A sheet-metal hood slides onto a machine's steel deck and is held by one screw low on each side. Nobody can reach inside once it is on. Design the piece on the deck that receives this screw. Datum: the deck's top and the inner face of the hood's side.

- An M6 x 10 screw comes through the 2 mm hood side, 52 mm above the deck.
- The hood's side must bear flat against the piece.
- A stand is lowered past it at assembly. Its edge runs 10 mm in from the datum face and begins 22 mm behind the screw.
- Someone leaning on the hood may pull on the screw with 200 N, square to the hood's side.
- 300 a year, indoors.

Since no nut can be held from inside, the thread has to be in the lug. I use 8 mm S235 plate, laser-cut, tapped M6 and welded upright on the deck. The weld runs along the inner face only, since a bead on the outer face would hold the hood's side off.

The screw has 8 mm left after the hood's sheet, and the plate gives exactly that much thread. Eight millimetres also stays inside the 10 mm that the passing stand leaves. The weld, a 4 mm fillet, goes 2 mm beyond that at the foot, so it must end with the plate, ahead of the stand.

The lug is 30 wide and 66 high, with the thread at 52. At its root, 200 N x 52 mm over 30 x 8² / 6 = 320 mm³ gives 33 MPa. The pull tips the lug about the foot of its outer face, 8 mm from the weld, which so holds 200 N x 52 / 8 = 1,300 N. Over a throat of 2.8 x 30 mm that is 15 MPa. The lug reaches 15 mm behind the screw, short of the stand at 22. The two upper corners are rounded 6 mm.

The model, in build123d:

```python
"""Hood lug, drawn lying down: y runs up from the deck's top, z inward from the hood's side, and the screw is at x = 0."""

from functools import cache
from math import dist
from build123d import *

THICK = 8
DECK_TOP = 120
SEAM_SCREW = (38, 172)  # place along the machine, not used here, and height above the floor, as DECK_TOP
LUG_W, LUG_H = 30, 66
X, Y, Z = Vector(1, 0, 0), Vector(0, 1, 0), Vector(0, 0, 1)
CUT = Mode.SUBTRACT


def frame(at, up=Z, along=None):
    """A place whose z points along up."""
    return Plane(Vector(at), x_dir=along or (Y if abs(up.X) > 0.5 else X), z_dir=up).location


def boss(points, way, d, length, mode=Mode.ADD):
    with Locations(*[frame(p, way) for p in points]):
        Cylinder(d / 2, length, align=(Align.CENTER, Align.CENTER, Align.MIN), mode=mode)


def drill(points, way, d, depth):
    boss(points, way, d, depth, CUT)


def outline(points, plane=Plane.XY, r=0, corners=None):
    """A polygon, with the numbered corners (or all) rounded."""
    with BuildSketch() as sketch:
        with BuildLine():
            Polyline(*points, close=True)
        make_face()
        if r:
            wanted = [points[k] for k in corners or range(len(points))]
            fillet([v for v in sketch.vertices() if any(dist((v.X, v.Y), p) < 0.01 for p in wanted)], r)
    return plane * sketch.sketch


def upright(w, h, r=6):
    """A tab that is welded on along y = 0."""
    return outline([(-w / 2, 0), (w / 2, 0), (w / 2, h), (-w / 2, h)], r=r, corners=(2, 3))


@cache
def make_hood_lug():
    with BuildPart() as p:
        extrude(upright(LUG_W, LUG_H), amount=THICK, dir=Z)
        drill([(0, SEAM_SCREW[1] - DECK_TOP)], Z, 6, THICK)
    return p.part


result = make_hood_lug()
```
